A wooden grip, 108 mm long with a 12.5 mm bore and 16 mm across at its outer end, has to spin freely on the crank wheel of a hand corn sheller. You are designing the pin that it turns on.

Take the front face of the wheel's boss as zero. The boss is 13 mm thick and has an 8.2 mm square hole right through. Behind it go a 1.6 mm washer and an M8 lock nut, 8 mm high. The grip needs about 1 mm of end play and must not come off. The hand may push with 50 N anywhere along it, once each turn, for ten seasons. Motor users take the pin out with a single spanner from behind. Hands and barn air are damp. 4,000 a year.

The nut must draw the pin against the boss without pinching the grip. So the pin has a 12 mm shoulder 109 mm long, 1 mm more than the grip, and a low domed head, 16 mm across, that covers the grip's end.

A square neck, 8 mm across and 9 mm long, fits the boss's hole, so the pin cannot turn while the nut is tightened from behind. Its corners, 11.3 mm apart, stay within the shoulder. The M8 tail ends 26 mm behind the shoulder: 13 for the boss, 1.6 for the washer, 8 for the nut and 3.4 to spare.

With 50 N at the far end, the neck bends under 50 × 109 = 5.45 N m, or about 64 MPa on an 8 mm square. That is low for 23MnB4 bolt steel, while the tight nut spares the thinner thread. The pin is cold headed from wire with a rolled thread, which wastes little metal, and then zinc plated, 5 µm thick, because blackening alone soon rusts in damp hands and barn air. The plate makes the square and the shoulder 0.01 mm thicker, for which the boss's hole and the grip's bore have ample room. It adds 0.02 mm to the thread's pitch diameter, within the 0.028 mm that a 6g thread leaves free.

CAD program (CadQuery, mm):

```python
"""Grip pin. Its shoulder is at z = 0. Sizes are before zinc plating, 0.005 mm thick."""

import math

import cadquery as cq

GRIP_LINE = [(11.5, 0), (10.5, 14), (10.5, 42), (8, 108)]  # radius and length at the ends of its three arcs
GRIP_L = GRIP_LINE[-1][1]
GRIP_PLAY = 1
PIN_D, PIN_HEAD_D, PIN_HEAD_H = 12, 16, 3
PIN_THREAD = 8
PIN_TAIL = 26
PIN_SQUARE = 8
PIN_SQUARE_L = 9

neck = GRIP_L + GRIP_PLAY
top = neck + PIN_HEAD_H

# The head's crown is a sphere centred on the axis
crown_h = PIN_HEAD_H - 1.5
crown_r = ((PIN_HEAD_D / 2) ** 2 + crown_h**2) / (2 * crown_h)
crown_a = math.asin(PIN_HEAD_D / 2 / crown_r) / 2
crown_mid = (crown_r * math.sin(crown_a), top - crown_r * (1 - math.cos(crown_a)))

pin = (
    cq.Workplane("XZ")
    .moveTo(0, top)
    .lineTo(0, -PIN_TAIL)
    .lineTo(PIN_THREAD / 2 - 1, -PIN_TAIL)
    .lineTo(PIN_THREAD / 2, 1 - PIN_TAIL)
    .lineTo(PIN_THREAD / 2, 0)
    .lineTo(PIN_D / 2, 0)
    .lineTo(PIN_D / 2, neck)
    .lineTo(PIN_HEAD_D / 2, neck)
    .lineTo(PIN_HEAD_D / 2, neck + 1.5)
    .threePointArc(crown_mid, (0, top))
    .close()
    .revolve(360, (0, 0, 0), (0, 1, 0))
)
square = cq.Workplane("XY").rect(PIN_SQUARE, PIN_SQUARE).extrude(-PIN_SQUARE_L)

result = pin.union(square)
```
